Two halves, joined face to face, form the insulating rotor that carries a breaker's live contact bridge. This is the left one. Sizes are from the rotor's axis and the joint plane; angles from x, with the bridge along y.

- Bridge: 4 mm thick, hub radius 7.3. Its arms are 5.6 wide, each with one edge on the y axis: the upper arm lies left of it, the lower one right. It swings 37° anticlockwise in the rotor, against its springs.
- Four springs, 3.8 mm outside, two on each side, 3.95 from the joint. They run from rollers at −1.5° and 178.5° to pins on the bridge at 115.5° and 295.5°, all on radius 8.5.
- Rollers, 2 × 14 mm, move 0.8 mm outwards.
- Bearing bore 6.2, ending 10 from the joint. Housing: 25.6 diameter, 8.3 deep.
- Coupling pins, 3 mm, at radius 9.4, 60° and 240°, end 3.7 from the joint. They touch the steel mechanism, so they must stay insulated from bridge and springs.
- Tip forces: 11 N each at radius 20.5, or 450 N mm.
- Arcs burn close by. 600,000 a year.

Live springs inside and the mechanism's pins outside ask for a closed cup in a material that arcs do not melt. Glass-filled polyester (BMC), pressed in a heated mould, gives both.

The drum is 25 mm in diameter and 8.1 mm deep, with a 6 mm journal ending at 10 mm. Inside, the bridge's hub floats between two lands with 0.2 mm of play, so both tips press alike. Open sectors let its arms swing.

The spring pocket is 12.9 mm wide and 5.9 mm deep, just enough for the coils. Short radial slots guide the rollers and end blind, 7.1 mm from the joint.

The coupling pins enter blind holes from outside that stop 3.5 mm from the joint. About 1.4 mm of wall separates them from the spring pocket. Holes of 3.03 mm grip coiled pins without splitting the moulding.

Two more holes, on a radius of 10.1 mm, take 2 × 8 mm coiled pins that join the halves.

CAD program (OpenSCAD, mm):

```openscad
// Left rotor half. A closed cup: it shuts the live springs in, and its blind holes insulate the coupling pins.

$fn = 96;
eps = 0.01;

DRAFT = 0.5;

function polar(r, angle) = [r * cos(angle), r * sin(angle)];

PITCH = 25.4;
DRUM_R = 12.5;
DRUM_HALF = 8.1;
DRUM_FLOOR = 5.9;
DRUM_POCKET = [11.2, 12.9];  // radius, width
JOURNAL_D = 6;
JOURNAL_END = 10;
JOURNAL_CHAMFER = 0.3;
ROD_CIRCLE = 9.4;
ROD_ANGLE = 60;
ROD_D = 3;
ROD_LONG = 18;
DOWEL = [2, 8];  // diameter, length
DOWEL_AT = polar(10.1, 31);
PIN_CIRCLE = 8.5;
SPRING_ANGLE = 57;
SPRING_SPAN = 117;
ROLLER_ANGLE = SPRING_ANGLE - SPRING_SPAN / 2;
ROLLER_LIFT = 0.8;
ROLLER = [2, 14];  // diameter, length
BRIDGE_T = 4;
BRIDGE_HUB = 7.3;


// Repeats its children half a turn on.
module pair(angle = 0) {
    for (a = [0, 180]) rotate(angle + a) children();
}

// Cutter for a blind hole that goes up from z = 0 and narrows by the draft.
module peg_hole(d, depth) {
    translate([0, 0, -eps])
        cylinder(h = depth + eps,
                 r1 = d / 2 + eps * tan(DRAFT),
                 r2 = d / 2 - depth * tan(DRAFT));
}

module slot(long, wide) {
    hull()
        for (x = [-1, 1])
            translate([x * (long - wide) / 2, 0]) circle(d = wide);
}

module spring_pocket() {
    narrowing = DRUM_FLOOR * tan(DRAFT);
    intersection() {
        cylinder(h = DRUM_FLOOR, r1 = DRUM_POCKET[0], r2 = DRUM_POCKET[0] - narrowing);
        rotate(SPRING_ANGLE)
            linear_extrude(DRUM_FLOOR, scale = [1 - 2 * narrowing / DRUM_POCKET[1], 1])
                square([DRUM_POCKET[1], 30], center = true);
    }
}

module rotor_hollow() {
    // the bridge's hub floats between two lands, so that both tips press alike; its arms rest on their ends
    translate([0, 0, -eps])
        linear_extrude(BRIDGE_T / 2 + 0.2 + eps) {
            rotate(SPRING_ANGLE) square([DRUM_POCKET[1], 30], center = true);
            circle(BRIDGE_HUB + 0.2);
            pair() translate([-15, 0]) square(15);
            pair(90) translate([BRIDGE_HUB, 0]) circle(1.2);
        }

    // for the springs
    spring_pocket();

    // slots that guide the rollers
    translate([0, 0, -eps])
        linear_extrude(ROLLER[1] / 2 + 0.1 + eps)
            pair(ROLLER_ANGLE)
                translate([PIN_CIRCLE + ROLLER_LIFT / 2, 0])
                    slot(ROLLER[0] + ROLLER_LIFT, ROLLER[0] + 0.2);

    pair() translate(DOWEL_AT) peg_hole(DOWEL[0] + 0.03, DOWEL[1] / 2 + 0.3);
}

module body() {
    cylinder(h = DRUM_HALF, r1 = DRUM_R, r2 = DRUM_R - DRUM_HALF * tan(1));
    hull() {
        cylinder(h = JOURNAL_END - JOURNAL_CHAMFER, d = JOURNAL_D);
        cylinder(h = JOURNAL_END, d = JOURNAL_D - 2 * JOURNAL_CHAMFER);
    }
}


difference() {
    body();
    rotor_hollow();
    pair(ROD_ANGLE)
        translate([ROD_CIRCLE, 0, DRUM_HALF])
            mirror([0, 0, 1])
                peg_hole(ROD_D + 0.03, DRUM_HALF - ((PITCH - ROD_LONG) / 2 - 0.2));
}
```
